- Joins the left and right suspension arms of a small robot, so that both drive wheels rise and fall together and steady the body against roll.
- The arms' inner faces are 282 mm apart. A 6 mm steel end plate, bored to suit this part, lies against each face and is screwed to the arm.
- Datum: this part's own axis, 52 mm behind the arms' pivot and level with it.
- Worst load: 280 N on one wheel and none on the other, 140 mm behind the pivot. Each arm has its own equal spring, so half the load crosses to the other arm and twists the part with 140 N × 140 mm = 20 N·m.
- Room: a fixed block 27 mm ahead; the deck 30 mm above, toward which the part rises 5.5 mm.
- Dry indoor floors.
- 40 per year.

Torsion decides the section, and a round tube resists it with the least metal. A 22 mm steel tube with a 2 mm wall has a polar moment of 12,700 mm⁴. Under 20 N·m it sees 17 MPa and twists 0.3° over its length, which moves one wheel against the other by less than 1 mm. The arms therefore act as one piece.

Its 11 mm radius leaves 16 mm to the block ahead and 13 mm to the deck at full rise.

The tube is sawn to 280 mm, 1 mm short of each arm's face. It enters the bored end plates without standing proud, so the plates and not the tube's ends meet the arms. Steel is taken because it welds to the plates. Zinc plating follows the welding.

The part in CadQuery (millimetres):

```python
"""Rocker tie. It lies across the robot; here it stands on one end, with its axis along Z."""

import cadquery as cq

TUBE_WALL = 2
BRACKET_X = 141
TIE_D = 22
TIE_HALF = BRACKET_X - 1

d = TIE_D
bore = TIE_D - 2 * TUBE_WALL
length = 2 * TIE_HALF

result = cq.Workplane("XY").circle(d / 2).circle(bore / 2).extrude(length)
```
